At the head of a lifting jib, a short arm turns on a 25 mm pin between two equal cheeks. The cheeks stand on the end of the jib's tube.

Datum: the pin's axis.
- The tube ends 206 mm below. It is 120 mm wide, from −53 to +67 mm, and 80 mm across; each cheek's outer face is flush with it.
- The arm and its bushes need 60 mm between the cheeks.
- The pin's head has a flat 14.5 mm from the axis. The 10 mm head of an M6 screw in the cheek must lie against it, 55° below the horizontal on the +67 side.
- The hook hangs 27 mm to one side of the arm's middle, so the cheek on that side takes more than half. Load on that cheek: up to 25 kN down along the jib with the arm's cylinder stalled, or 5.5 kN across it when the jib lies flat.

48 are needed a year.

With 80 mm across the tube and 60 mm needed inside, each cheek can be 10 mm thick. The pin then presses with 25,000 / (25 × 10) = 100 MPa, which suits S355.

The cheek is 116 mm wide, nearly as wide as the tube, so the load runs straight into the tube's walls. When the jib lies flat, 5.5 kN at 206 mm bends the foot with 1.13 kNm, or 51 MPa. Above the pin 23 mm of steel remains.

The screw's thread sits 19.8 mm from the pin's axis: 14.5 for the flat, 5 for half the screw's head and 0.3 of play. It stops the pin turning, so the wear stays in the arm's bushes. Every cheek has this thread, so one piece serves all four places.

It is laser-cut and tapped flat. The pin's holes are reamed in line after welding.

The model, in CadQuery:

```python
"""Jib cheek. About the arm's pin."""

import math
import cadquery as cq

CAP_HEAD = {3: 5.5, 4: 7, 5: 8.5, 6: 10, 8: 13, 10: 16, 12: 18, 16: 24, 20: 30}  # ISO 4762
JIB_X = -117
JIB_TUBE = (120, 80, 8, 12)
JIB_TUBE_Z = (105, 1335)
HEAD_TOP = 1579
HEAD_T = 10
ARM_AT = (-124, 1541)
KEEPER_FLAT, KEEPER_ANGLE = 14.5, -55  # a screw's head lies against a flat on the arm's pin


def polar(r, degrees, about=(0, 0)):
    return (about[0] + r * math.cos(math.radians(degrees)), about[1] + r * math.sin(math.radians(degrees)))


KEEPER = polar(KEEPER_FLAT + CAP_HEAD[6] / 2 + 0.3, KEEPER_ANGLE)

left, low, top = JIB_X - JIB_TUBE[0] / 2 - ARM_AT[0], JIB_TUBE_Z[1] - ARM_AT[1], HEAD_TOP - ARM_AT[1]
plate = (
    cq.Workplane("XY")
    .polyline([(left + 4, low), (left + JIB_TUBE[0], low), (left + JIB_TUBE[0] + 4, top), (left + 8, top - 4)])
    .close()
    .extrude(HEAD_T / 2, both=True)
    .edges("|Z")
    .filter(lambda e: e.Center().y > 0)
    .fillet(4)
    .faces(">Z")
    .workplane(origin=(0, 0, 0))
    .pushPoints([(0, 0)])
    .hole(25)
    .pushPoints([KEEPER])
    .hole(6)
)

result = plate
```
